A racing quadcopter's battery rides on this plate; 2,000 are made a year, cheaply and light. With x forward and y left from the frame's centre, M3 pillars carry it at (±40.5, ±19.3) and (-76.8, ±10.2) mm. The pack is 75 x 32 mm, presses with 8.7 N and is held by 20 mm straps. Behind it an XT60 plug, 15.8 x 8.2 mm with one chamfered end, passes through at x = -70.6, with fixing holes at y = ±10.7. An SMA antenna socket, 6.35 mm in thread, goes at the extreme tail. From x = 23 forward a nose deck lies 6 mm above the plate, on spacers over the front pillars, so the pack stays behind it. Propellers sweep circles of 63.5 mm radius about (±77.8, ±77.8) at the plate's own height. A 2 mm hex key must pass straight down at (±20.5, ±20.5).

A flat part with many openings suits a router, and phenolic laminate keeps it cheap. If the pack's 8.7 N all pressed midway between the pillar rows, 81 mm apart, the 1.5 mm plate would see about 20 MPa at its widest hexagon. Spread over the pack it sees less.

The propellers and the key set the outline. It stays 1.2 mm outside the circles at the tail, and is 19.2 mm to each side where the key passes. Round ears reach out to the four pillars at x = ±40.5. Short wings widen the middle to 21.2 mm a side: without them the outermost strap slots would have a 1.3 mm rim instead of 3.3 mm.

The slots for the two main straps are 22 mm long. Hexagons lighten the middle. The plug's opening has tight corners at its square end and R2.5 at the chamfered one, so the plug goes in only one way. A ring at the tail takes the antenna in a 6.5 mm hole.

CAD program (CadQuery, mm):

```python
"""Top plate."""

from math import hypot, radians, sqrt, tan
import cadquery as cq

ROOF_T = 1.5
M3_CLEAR = 3.2
RELIEF_R = 0.8
WINDOW_CORNER = 1.1
TAIL_X = -76.8
MID_X = 40.5
TAIL_Y = 10.2
MID_Y = 19.3
TAIL_POSTS = [(TAIL_X, -TAIL_Y), (TAIL_X, TAIL_Y)]
REAR_POSTS = [(-MID_X, -MID_Y), (-MID_X, MID_Y)]
FRONT_POSTS = [(MID_X, -MID_Y), (MID_X, MID_Y)]
EAR_R, TOP_HALF_W, TOP_WING_W = 3.8, 19.2, 21.2
EAR_TIP = MID_Y + EAR_R * sqrt(2)  # where an ear's two 45 degree flanks meet
TOP_HALF = [(40, 7, 4), (MID_X + EAR_R, 12, 3),  # the front edge under the nose deck
            (MID_X + EAR_R, MID_Y + EAR_R * tan(radians(67.5)), EAR_R), (MID_X - EAR_TIP + TOP_HALF_W, TOP_HALF_W, 4),
            (18, TOP_HALF_W, 2), (16, TOP_WING_W, 2), (-14, TOP_WING_W, 2), (-16, TOP_HALF_W, 2),
            (EAR_TIP - TOP_HALF_W - MID_X, TOP_HALF_W, 4), (-MID_X, EAR_TIP, EAR_R), (17.4 - EAR_TIP - MID_X, 17.4, 3),
            (-68, 13.4, 60), (-80.2, 13, 2.5), (-82.6, 0, 40)]
RING_AT, RING_R, RING_BLEND, SMA_D = (-81.6, 3.5), 6.2, 1.5, 6.5  # SMA antenna socket, 1/4-36; the plate fits either way up
XT60_X, XT60_W, XT60_L, XT60_HOLE_Y, XT60_HOLE_D = -70.6, 8.6, 16.2, 10.7, 2.5  # XT60 battery plug, 15.8 x 8.2 at most
XT60_SIDE = [(XT60_W / 2, -XT60_L / 2, RELIEF_R), (XT60_W / 2, XT60_L / 2, 2.5)]  # its square end lies to the right, its chamfered end to the left
HEX_X, HEX_PITCH, HEX_COUNT, HEX_R, SMALL_HEX_R, SMALL_HEX_Y = -54.2, 27.7, 4, 8.4, 5.2, 6.5
STRAP_SLOT_W = 2.2
STRAP_SLOTS = [(-55.2, 11.8, 15.5), (-27.2, 13.8, 22), (1.8, 16.8, 22), (28.5, 13.8, 16)]  # x, y, length


def outline(corners):
    """A flat shape from its corners (x, y, radius)."""
    shape = cq.Workplane("XY").polyline([corner[:2] for corner in corners]).close().extrude(ROOF_T)
    for x, y, radius in corners:
        shape = shape.edges(cq.selectors.NearestToPointSelector((x, y, ROOF_T / 2))).fillet(radius)
    return shape


def both_sides(half):
    """Corners of the +y half, and their mirror images."""
    return half + [(x, -y, radius) for x, y, radius in reversed(half) if y]


def other_end(corners):
    return [(-x, y, radius) for x, y, radius in reversed(corners)]


def windows(points, sides, radius, corner=WINDOW_CORNER):
    """Hexagonal or octagonal lightening holes with routed corners."""
    return (
        cq.Workplane("XY")
        .pushPoints(points)
        .polygon(sides, 2 * radius)
        .extrude(ROOF_T)
        .edges("|Z")
        .fillet(corner)
    )


def on_ring(edge):
    center = edge.Center()
    return abs(hypot(center.x - RING_AT[0], center.y - RING_AT[1]) - RING_R) < 1e-4


plate = (
    outline(both_sides(TOP_HALF))
    .union(cq.Workplane("XY").pushPoints([RING_AT]).circle(RING_R).extrude(ROOF_T))
    .edges("|Z")
    .filter(on_ring)
    .fillet(RING_BLEND)
)

# the last large hexagon lies under the nose deck
large_hexes = [(HEX_X + k * HEX_PITCH, 0) for k in range(HEX_COUNT)]
small_hexes = [(HEX_X + (k + 0.5) * HEX_PITCH, side * SMALL_HEX_Y) for side in (-1, 1) for k in range(HEX_COUNT - 1)]
plate = (
    plate
    .cut(outline(XT60_SIDE + other_end(XT60_SIDE)).translate((XT60_X, 0, 0)))
    .cut(windows(large_hexes, 6, HEX_R))
    .cut(windows(small_hexes, 6, SMALL_HEX_R))
)
for x, y, length in STRAP_SLOTS:
    plate = plate.cut(
        cq.Workplane("XY").pushPoints([(x, -y), (x, y)]).slot2D(length, STRAP_SLOT_W).extrude(ROOF_T)
    )

result = (
    plate
    .faces(">Z")
    .workplane(origin=(0, 0, ROOF_T))
    .tag("top")
    .pushPoints([RING_AT])
    .hole(SMA_D)
    .workplaneFromTagged("top")
    .pushPoints(TAIL_POSTS + REAR_POSTS + FRONT_POSTS)
    .hole(M3_CLEAR)
    .workplaneFromTagged("top")
    .pushPoints([(XT60_X, -XT60_HOLE_Y), (XT60_X, XT60_HOLE_Y)])
    .hole(XT60_HOLE_D)
)
```
